- A soft bed between a battery pack and its metal tray, so that the pack neither rattles nor chafes.
- Pack: 92 × 150 mm underneath, edges rounded by 3 mm, 2.3 kg.
- Tray: a channel 92.6 mm wide inside, with a 2 mm bend radius along both long sides.
- Straps over the pack hold its underside 4 mm above the tray.
- It must stay in place when the pack is lifted out.
- Bumps of 3 g; dry.
- 40 a year.

The straps fix the gap at 4 mm, so the pad's free thickness sets how firmly the pack is held. I choose 6 mm foam, squeezed by a third. It keeps pushing the pack up against the straps when a bump unloads it.

The pad is 84 × 142 mm, which is 4 mm inside the pack's outline all round. That keeps it off the tray's bends, where it would ride up, and off the pack's rounded edges. At 3 g the pack presses on it with 68 N, or about 6 kPa.

It is cut from self-adhesive sheet and stuck to the tray, so it stays there when the battery is changed. The corners have a radius of 5 mm, since sharp ones peel first.

The part in CadQuery (millimetres):

```python
"""Battery pad."""

import cadquery as cq

BATTERY_SIZE = (92, 150, 94)
PAD_T = 6


def make_battery_pad():
    return (
        cq.Workplane("XY")
        .rect(BATTERY_SIZE[0] - 2 * 4, BATTERY_SIZE[1] - 2 * 4)
        .extrude(PAD_T)
        .edges("|Z")
        .fillet(5)
    )


result = make_battery_pad()
```
